- Fills the opening through which a motor's power plug enters the side of an aluminium carriage.
- Datum: centre of the opening, in the carriage's side face.
- The opening is a 20 mm circle with a 13 mm wide neck that runs up to the tooling table, 15 mm above the centre. The inner corners between them have a 2.2 mm radius.
- The motor's housing stands 15 mm behind the side face.
- The motor's socket, 12 mm across, stands in the opening on the centre and ends 2.2 mm behind the side face. A round power plug, 13.9 mm across, comes straight in on the same centre, 2 mm deep, and its 8.1 mm nose goes on into the socket.
- A 25 mm square connector plate, screwed on outside and centred on the opening's circle, covers all but the top 2.5 mm of the neck.
- Tooling lies on the table, so nothing may rise above it.
- No load; the carriage reaches about 110 °C. 500 a year.

The plug carries no load but sits in a hot carriage and shows on its table. Milled 6061-T6 expands with the carriage and can be anodised to match. At 500 a year a mould would not pay.

The outline follows the opening with 0.1 mm of play all round, so it pushes in by hand. Its top lies 0.3 mm below the table, 14.7 mm above the centre. The same play lets it rise by 0.14 mm, so a top level with the table could stand that much above, where nothing may; this one stays under the table wherever it sits. Its length of 14.9 mm stops it 0.1 mm short of the motor.

A 14.5 mm bore gives the power plug 0.3 mm on each side and the socket 1.25 mm, and leaves a wall of 2.65 mm round the circle. Both mouths have a 0.3 mm lead-in, so the power plug does not catch as it goes in, nor this part as it slips over the socket.

It needs no screw or glue: the connector plate outside and the motor inside shut it in.

The model, in FreeCAD:

```python
"""Lead plug. The origin is the opening's centre in the side face; +Y points up to the table and +Z out of the carriage."""

import math

import FreeCAD as App
import Part
from FreeCAD import Vector

LEAD_IN = 0.3
NEAR = -48
TOP = 69
KEY_Z = 54
KEY_D = 20
KEY_NECK = 13
KEY_R = 2.2
KEY_PLAY = 0.1
KEY_SUNK = 0.3  # the top lies under the table, even when the play lets the plug rise
LEAD_BORE = 14.5
MOTOR_W = 66
MOTOR_PLAY = 0.1
PLUG_L = -NEAR - MOTOR_W / 2 - MOTOR_PLAY


def bore(shape, d, depth, lead_in=0.0):
    shape = shape.cut(Part.makeCylinder(d / 2, depth, Vector(0, 0, -depth)))
    if lead_in:
        shape = shape.cut(Part.makeCone(d / 2, d / 2 + lead_in, lead_in, Vector(0, 0, -lead_in)))
        shape = shape.cut(Part.makeCone(d / 2 + lead_in, d / 2, lead_in, Vector(0, 0, -depth)))
    return shape


def keyhole(play=0.0, above=0.0):
    """The outline of a connector's keyhole about its circle's centre."""
    r = KEY_D / 2 - play
    neck = KEY_NECK / 2 - play
    top = TOP - KEY_Z + above
    fillet = KEY_R + play

    # centre of the right fillet, which touches the circle and the neck's side
    x = neck + fillet
    y = math.sqrt((r + fillet) ** 2 - x ** 2)
    middle = math.pi + math.atan2(y, x) / 2

    on_neck = Vector(neck, y, 0)
    on_fillet = Vector(x + fillet * math.cos(middle), y + fillet * math.sin(middle), 0)
    on_circle = Vector(x, y, 0) * (r / (r + fillet))
    corner = Vector(neck, top, 0)

    def left(p):
        return Vector(-p.x, p.y, p.z)

    edges = [
        Part.Arc(left(on_circle), Vector(0, -r, 0), on_circle).toShape(),
        Part.Arc(on_circle, on_fillet, on_neck).toShape(),
        Part.LineSegment(on_neck, corner).toShape(),
        Part.LineSegment(corner, left(corner)).toShape(),
        Part.LineSegment(left(corner), left(on_neck)).toShape(),
        Part.Arc(left(on_neck), left(on_fillet), left(on_circle)).toShape(),
    ]
    return Part.Face(Part.Wire(edges))


plug = keyhole(KEY_PLAY, above=-KEY_SUNK).extrude(Vector(0, 0, -PLUG_L))
plug = bore(plug, LEAD_BORE, PLUG_L, LEAD_IN)

result = plug
Part.show(result)
```
